Between a robot's tool motor and its tool shaft there is an upright intermediate shaft with two pulleys. This part holds its lower bearing and carries the cap with the upper one. Datum: the shaft's axis, z 0 on top of the forearm's cast channel, x toward the tool.

- Lower bearing: 16 mm outside, 5 wide, its top at z -31.5.
- Small pulley: Ø26, from z -31 to -14. Large pulley: Ø61, from z 3 to 14. Both go in from above with their belts, which leave toward +x and pull with up to 280 N at z -22 and 110 N at z 9.
- Cap: seated at z 10, the upper bearing's middle at z 20, two M4 at y ±43, two Ø3 dowels at y ±37.
- Channel: M4 threads at x ±14, y ±41.5. Its half width is 37 at the top, 36 at z -23, 34 at z -30, 28 at z -32 and 11 at z -38.5.

The whole must slide 2 mm either way along x to tension a belt. A pin must reach the shaft's lower end during assembly. 1,200 a year.

Pulleys and belts enter from above and the belts leave along x, so the part is a cradle: a U-shaped section, open at the top and at both ends. The profile is the same over its 42 mm length, so it is milled from 6061 with the window cut straight through. Its corners have a 4.5 mm radius for the cutter.

The outside follows the channel with clearance all round. The upright walls are 7 mm thick. They thin to 3.7 mm beside the floor and to 2.5 mm at the ears, where the window widens to 66 mm, 2.5 mm clear of the large pulley on each side. Ears 10 mm thick rest on the channel's rails and bring their upper face to the cap's seat.

The lower bearing takes about 280 × 42/54 + 110 × 11/54 = 240 N. It sits in a 5 mm deep bore in the 6 mm floor, on a 1 mm shoulder with a Ø13 hole for the pin. Its load bends the two 2.5 mm necks at the ears, 34.5 mm higher and 42 mm long, by 240 × 34.5 / (2 × 2.5 × 42² / 6) = 6 MPa, which is little for 6061. Four 9 x 5 mm slots in the ears give the sliding travel.

The part in OpenSCAD (millimetres):

```openscad
// Reduction cage. A cradle for the low bearing. Shaft, pulleys and belts go into it from above, and the cap closes it.
//
// x and y are the brief's. Heights count from the robot's floor: the channel's top, the brief's z 0, is at z 298 here.

$fn = 96;
eps = 0.01;

SEAM_Z = 298;
FRAME_TOP = SEAM_Z;
RAIL_Y = 41.5;
CAGE_LONG = 42;
CAGE_LOW = 260.5;
CAGE_SILL = 266.5;
CAGE_WINDOW_HALF = 33;
CAGE_EAR = [47, 10];
CAGE_CORNER = 4.5;
CAGE_SCREW_PITCH = 28;
CAP_SCREW_Y = 43;
CAP_DOWEL_Y = 37;
CAP_DOWEL = [3, 16];
CAP_Z = FRAME_TOP + CAGE_EAR[1];
LOW_BEARING = [8, 16, 5];
LOW_SHOULDER_D = 13;
SEAT_FIT = 0.01;
DOWEL_FIT = 0.02;
TENSION_SLOT = 4;
CAGE_SLOT = 5;
LEAD_IN = 0.5;

function grid(size) = [for (a = [-1, 1], b = [-1, 1]) [a * size[0] / 2, b * size[1] / 2]];

function level(points, z) = [for (p = points) [p[0], p[1], z]];

CAGE_SCREWS = grid([CAGE_SCREW_PITCH, 2 * RAIL_Y]);
CAP_SCREWS = [[0, CAP_SCREW_Y], [0, -CAP_SCREW_Y]];
CAP_DOWELS = [[0, CAP_DOWEL_Y], [0, -CAP_DOWEL_Y]];

module holes(places, d, deep) {
    for (p = places)
        translate(p - [0, 0, deep])
            cylinder(d = d, h = deep + eps);
}

// A bore with a lead-in.
module seat(places, d, deep) {
    holes(places, d, deep);
    for (p = places)
        translate(p - [0, 0, LEAD_IN])
            cylinder(r1 = d / 2, r2 = d / 2 + LEAD_IN + eps, h = LEAD_IN + eps);
}

module tension_slots(places, deep) {
    for (p = places)
        translate(p - [0, 0, deep])
            linear_extrude(deep + eps)
                hull()
                    for (s = [-1, 1])
                        translate([s * TENSION_SLOT / 2, 0])
                            circle(d = CAGE_SLOT);
}

// Both sides of an outline, from its right side.
function both_sides(side) = concat(
    side,
    [for (i = [len(side) - 1 : -1 : 0]) [-side[i][0], side[i][1]]]
);

// The reduction cage's outside and its window, which is open above, across the forearm.
module cage_outside() {
    ear = CAGE_EAR[0];
    half = CAGE_WINDOW_HALF;
    polygon(both_sides([
        [11, CAGE_LOW],
        [half - 2, CAGE_SILL + 1.5],
        [half + 2, CAGE_SILL + 10],
        [half + 2, FRAME_TOP],
        [ear, FRAME_TOP],
        [ear, CAP_Z]
    ]));
}

module cage_window() {
    half = CAGE_WINDOW_HALF;
    offset(r = -CAGE_CORNER) offset(delta = CAGE_CORNER)
        offset(r = CAGE_CORNER) offset(delta = -CAGE_CORNER)
            polygon(both_sides([
                [17, CAGE_SILL],
                [half - 5, CAGE_SILL + 7],
                [half - 5, FRAME_TOP - 5],
                [half, FRAME_TOP + 1],
                [half, CAP_Z + 2 * CAGE_CORNER]
            ]));
}

LOW_SEAT = [LOW_BEARING[1] + SEAT_FIT, LOW_BEARING[2]];
DOWEL_TIGHT = CAP_DOWEL[0] - DOWEL_FIT;

module cage() {
    difference() {
        rotate([90, 0, 90])
            linear_extrude(CAGE_LONG, center = true)
                difference() {
                    cage_outside();
                    cage_window();
                }
        holes([[0, 0, CAGE_SILL]], LOW_SHOULDER_D, CAGE_SILL - CAGE_LOW + eps);
        seat([[0, 0, CAGE_SILL]], LOW_SEAT[0], LOW_SEAT[1]);
        holes(level(CAP_SCREWS, CAP_Z), 4, CAGE_EAR[1] + eps);
        holes(level(CAP_DOWELS, CAP_Z), DOWEL_TIGHT, CAGE_EAR[1] + eps);
        tension_slots(level(CAGE_SCREWS, CAP_Z), CAGE_EAR[1] + eps);
    }
}

cage();
```
